- A curved X-ray arm rolls through a sleeve on steel rollers. This part lines the outer wall of the groove in which they run, one in each flank of the arm.
- Groove wall, about the arm's centre: radius 1,005.5 mm over 187.5°, then 52 mm straight on along the tangent at both ends. The groove is 26 mm deep, in aluminium.
- Rollers: 52.5 mm in diameter, on a centre line of 976 mm radius, with 0.25 mm of play at this wall. Their tread runs from 4 to 22 mm off the groove's floor.
- Up to about 3.5 kN on one roller (estimate). Rollers leave and re-enter at the ends.
- Theatre air, wiped surfaces.
- Yearly need: 600.

Under 3.5 kN a roller would press the bare aluminium groove with some 360 MPa, too much for it in the long run. On steel the pressure is about 500 MPa, which hard spring steel strip bears. It must be a stainless one, such as 1.4310 rolled hard: plain spring steel would rust where it is wiped, and the rollers would wear through any coating.

The thickness follows from the radii. The roller's outer edge runs at 976 + 26.25 = 1,002.25 mm; with 0.25 mm of play the strip's face lies at 1,002.5 mm, which leaves 3 mm to the wall. A width of 25 mm covers the tread and ends 1 mm inside the groove's mouth.

Bent by hand to this radius, the strip would reach only about 280 MPa, and would spring straight again and pull at its glue. So it is rolled to its curve first. Both ends stay straight for 52 mm, like the wall. There the track opens by some 1.3 mm, and a returning roller meets a ramp rather than an edge. One piece runs from end to end, without joints or holes.

Left sharp, the strip's edges could cut a hand that wipes the groove, at its mouth and at both ends. So all edges are broken by 0.3 mm before the strip is glued in, on both sides alike, since the same strip serves either flank. Its face stays whole from 0.3 to 24.7 mm off the groove's floor, so the tread runs clear of the breaks. Along the wall, the glue fills them.

CAD program (CadQuery, mm):

```python
"""Outer insert. The origin is the arm's centre, with y = 0 in the middle of the strip's width; the groove's floor lies 12.5 to one side."""

import math
import cadquery as cq

ROLLER_D = 52.5
ROLLER_PLAY = 0.25
STRIP_W, STRIP_T = 25, 3
STRIP_BREAK = 0.3  # chamfer on all edges, for the hand that wipes the groove
TRACK_HALF = ROLLER_D / 2 + ROLLER_PLAY
C_START = 103.5
C_END = 297
TRACK_R = 976
TRACK_FLARE = 3


def polar(r, angle):
    return r * math.cos(math.radians(angle)), r * math.sin(math.radians(angle))


FLARE_LENGTH = 52  # the outer wall's straight end


def track_line(r):
    """The points of the track's outer wall at radius r: tip, arc's start, middle and end, tip. At both ends it runs straight on."""
    a0, a1 = C_START + TRACK_FLARE, C_END - TRACK_FLARE
    start, middle, end = (polar(r, a) for a in (a0, (a0 + a1) / 2, a1))
    (dx0, dz0), (dx1, dz1) = polar(FLARE_LENGTH, a0 - 90), polar(FLARE_LENGTH, a1 + 90)
    return (start[0] + dx0, start[1] + dz0), start, middle, end, (end[0] + dx1, end[1] + dz1)


INSERT_R = TRACK_R + TRACK_HALF + STRIP_T / 2

inner = track_line(INSERT_R - STRIP_T / 2)
outer = track_line(INSERT_R + STRIP_T / 2)

lining = (
    cq.Workplane("XZ")
    .moveTo(*inner[0])
    .lineTo(*inner[1])
    .threePointArc(inner[2], inner[3])
    .lineTo(*inner[4])
    .lineTo(*outer[4])
    .lineTo(*outer[3])
    .threePointArc(outer[2], outer[1])
    .lineTo(*outer[0])
    .close()
    .extrude(STRIP_W / 2, both=True)
)

# Breaks the edges of both sides, as either may lie at the groove's mouth, and those across the ends, which are the two smallest faces.
result = (
    lining.faces()
    .filter(lambda f: abs(f.Center().y) > STRIP_W / 4 or f.Area() < 2 * STRIP_W * STRIP_T)
    .edges()
    .chamfer(STRIP_BREAK)
)
```
